A spraying drone's tank hangs between two of these, one along each side. Each spans between two legs whose axes are 502 mm apart at that height. Fittings on the legs take its ends between shoulders 454.2 mm apart, and will be made to suit them. Two slit brackets, bored 20.1 mm, clamp on it at 55 mm forward and 92 mm aft of the middle, and must be able to slide along it until the tank is in place. In a hard landing the forward bracket brings 180 N down and the aft one 60 N, as the liquid lies forward. Water and crop chemicals run over it, and 600 are needed a year.

The brackets have to slide and then clamp anywhere, so the part is a plain round tube, sawn to 454.2 mm, with no holes or flats. The brackets' bore sets 20 mm outside.

The ends can be taken as hinged at the legs. The forward leg then carries 129 N, and the moment is greatest at the forward bracket: 129 N × 0.196 m = 25 N m. A 1.5 mm wall gives a section modulus of 375 mm³, so the stress is 67 MPa, about a quarter of what 6061-T6 yields at. The wall also has to stand the brackets' pinch.

The 17 mm bore leaves room for a stout spigot at each end, which can be bonded in. Anodising protects the metal from the spray.

The model, in build123d:

```python
"""Tank bar. It runs along z from one end at z = 0; the middle, from which the brackets are placed, is at half its length."""

import math
from build123d import *

SKID_Z = 18
SKID_HALF = 330
LEG_LEAN = 21.6
LEG_SPLAY = 18.6
LEG_D = 20
LEG_WALL = 1.5
BAR_Z = 236
PLUG_HEAD = 24


def cos(a):
    return math.cos(math.radians(a))


def tan(a):
    return math.tan(math.radians(a))


BAR_RISE = (BAR_Z - SKID_Z) / cos(LEG_LEAN)
BAR_HALF = SKID_HALF - BAR_RISE * tan(LEG_SPLAY)
BAR_L = 2 * (BAR_HALF - PLUG_HEAD)
d = LEG_D
bore = LEG_D - 2 * LEG_WALL
length = BAR_L

with BuildPart() as part:
    with BuildSketch():
        Circle(d / 2)
        Circle(bore / 2, mode=Mode.SUBTRACT)
    extrude(amount=length)

result = part.part
```
